An oil tank on a demolition machine is built round a bent sheet, 3 mm thick, that forms its top and right side; this piece closes the tank at the rear. Seen from behind and measured from the lower left corner, on top of the bottom plate, the tank's outside runs 371 mm up, 294 mm across the top, then slopes to a point 322 mm across and 281 mm up, and drops to the bottom. The sheet's two bends have an outer radius of 7 mm. This piece stands on the 6 mm bottom plate, flush with its rear edge; a left end and an upright inner partition, both 3 mm thick, also meet it. A fixed steel bracket stands 10 mm behind it, but the heads of two M12 bolts in the bracket, 313 mm across and 18 and 98 mm up, leave only 2.5 mm. The oil exerts at most 3.2 kPa; the tank breathes freely and shakes with the breaker. 150 a year.

With 10 mm behind it, and only 2.5 mm at the two bolt heads, the rear wall has to be flat, with no fittings or stiffeners outside. It is a single laser-cut sheet of S235, 3 mm thick like the walls it meets, so that the welds heat both sides evenly and stay oil-tight. Only the bottom plate is thicker, so at that seam the arc is held toward the plate.

I let it cover the ends of the bent sheet instead of sitting inside it. The outline is then the tank's own outside, 322 x 371 mm with the sloped shoulder, and the seam can be welded from outside. The two shoulder corners have the 7 mm radius of the bends, so no edge stands proud there.

The oil hardly loads it. The partition welded to its inside splits the width, and even a panel 180 mm wide sees only about 0.5 x 0.0032 x 180² / 9 = 6 MPa. All ports are elsewhere, so it has no holes.

CAD program (build123d, mm):

```python
"""Tank back. Seen from behind, x runs to the left and y up, and z points into the tank; the tank's lower left corner is at (36, 334)."""

import math
from functools import cache
from build123d import *

DECK_LOW = 313
DECK_T = 15
DECK_Z = DECK_LOW + DECK_T
TANK_Y = (-286, 36)
TANK_SHOULDER = (-258, 615)
TANK_TOP = 705
TANK_T = 3
TANK_BASE_T = 6


def outline(*corners):
    """A face through corners (x, y), rounded corners (x, y, radius) and lobes."""
    nodes = [(Vector(*c[:2]), *(*c[2:], 0, 0)[:2]) for c in corners]
    if sum(a[0].cross(b[0]).Z for a, b in zip(nodes, nodes[1:] + nodes[:1])) < 0:
        nodes.reverse()
    runs = []
    for (a, _, ra), (b, _, rb) in zip(nodes, nodes[1:] + nodes[:1]):
        out = (b - a).normalized().rotate(Axis.Z, -90 - math.degrees(math.asin((rb - ra) / (b - a).length)))
        runs.append([a + out * ra, b + out * rb, out.rotate(Axis.Z, 90)])
    edges = []
    for k, (_, radius, wrap) in enumerate(nodes):
        before, after = runs[k - 1], runs[k]
        setback = radius * math.tan(math.radians(before[2].get_angle(after[2])) / 2)
        before[1], after[0] = before[1] - before[2] * setback, after[0] + after[2] * setback
        if radius or wrap:
            edges.append(Edge.make_tangent_arc(before[1], before[2], after[0]))
    face = Face(Wire(edges + [Edge.make_line(a, b) for a, b, _ in runs]))
    return face if face.normal_at().Z > 0 else -face


def plate(face, thickness, plane=Plane.XY, mode=Mode.ADD):
    extrude(plane * face, thickness, dir=plane.z_dir, mode=mode)


TANK_FLOOR = DECK_Z + TANK_BASE_T
TANK_EDGE = (TANK_Y[1], TANK_TOP), (TANK_SHOULDER[0], TANK_TOP), (TANK_Y[0], TANK_SHOULDER[1]), (TANK_Y[0], TANK_FLOOR)


@cache
def make_tank_back():
    with BuildPart() as back:
        plate(outline((TANK_Y[1], TANK_FLOOR), TANK_EDGE[0], (*TANK_EDGE[1], 7), (*TANK_EDGE[2], 7), TANK_EDGE[3]), TANK_T)
    return back.part


result = make_tank_back()
```
